Part of a hand-set arm that guides an infrared beam through nitrogen. One end turns in a clamped socket, the other is fixed in a mirror block.

Distances from the socket's base, along the beam:
- Socket: floor at 3 mm; bore 37 mm, opening from 10.1 to 12 mm by a 15° cone to 38 mm; mouth at 28 mm. Cross slits at 12.5 to 14 mm.
- An M3 keeper screw points inward at 21 mm; it must hold the tube in and let it turn endlessly.
- Seal: O-ring 34.5 × 1.5 in the 37 mm bore. It must not be cut going in.
- Mirror block: face at 277 mm, with a 38 mm bore 9 mm deep, for bonding.
- Clear beam 32 mm throughout.
- Bending up to 18 N m at the socket.
- 150 a year; light weight matters.

Drawn 6061 tube already has nearly the right section, so only the ends and grooves are turned; anodising follows. The tube is 282.5 mm long: 0.2 mm of end play in the socket, 8.7 mm in the mirror block.

The O-ring decides the swivel end. On its 34.6 mm groove root it stands 37.6 mm across, so it passes the 38 mm bore and its slits with 0.2 mm to spare all round. Only the cone squeezes it, to (1.5 - 1.2) / 1.5 = 20%. The land beside it is 36.95 mm; behind a short step the tube grows to 37.95 mm and runs in the clamp's bore.

A groove 3.2 mm wide takes the keeper screw. Its root is 35.6 mm, leaving 1.8 mm of wall. There 18 N m gives 18 000 / 1540 mm³ = 12 MPa.

Between the ends the tube stays at 38.1 mm.

CAD program (CadQuery, mm):

```python
"""Lower tube; z = 0 is its swivel end, 3.2 mm from the socket's base."""

import cadquery as cq

BEAM_D = 32
TUBE_D = 38.1
SPIGOT_D = 37.95
KNUCKLE_FACE = 29
SPIGOT_L = 8.7
COLLAR_L = 28
COLLAR_FLOOR = 3
BAND_FROM = 14
SLIT = 1.5
BAND_MID = (BAND_FROM + COLLAR_L) / 2
END_PLAY = 0.2
GROOVE_D = 35.6
SEAL_GROOVE = (3.3, 2)
KEEPER_GROOVE = 3.2
SWIVEL_END = COLLAR_FLOOR + END_PLAY
SEAL_LAND = 36.95
SEAL_ROOT = 34.6
LEAD_IN_Z = BAND_FROM - SLIT - 0.5
LOWER_LINK = 335


def tube_length(link):
    return link - 2 * KNUCKLE_FACE - SWIVEL_END + SPIGOT_L


length = tube_length(LOWER_LINK)

r, land, shoulder, keeper = SPIGOT_D / 2, SEAL_LAND / 2, LEAD_IN_Z - COLLAR_FLOOR, BAND_MID - SWIVEL_END
grooves = [(land, SEAL_ROOT / 2, SEAL_GROOVE[0], sum(SEAL_GROOVE)), (r, GROOVE_D / 2, keeper - KEEPER_GROOVE / 2, keeper + KEEPER_GROOVE / 2)]
seal_groove, keeper_groove = ([(rim, z0), (root, z0), (root, z1), (rim, z1)] for rim, root, z0, z1 in grooves)
steps = [*seal_groove, (land, shoulder - (r - land)), (r, shoulder), *keeper_groove]
middle = [(r, 26), (TUBE_D / 2, 26.5), (TUBE_D / 2, length - 10.5), (r, length - 10)]
swivel_end = [(BEAM_D / 2, 0), (land - 0.8, 0), (land, 0.8)]
far_end = [(r, length - 0.5), (r - 0.5, length), (BEAM_D / 2, length)]

result = (
    cq.Workplane("XZ")
    .polyline([*swivel_end, *steps, *middle, *far_end])
    .close()
    .revolve(360, (0, 0, 0), (0, 1, 0))
)
```
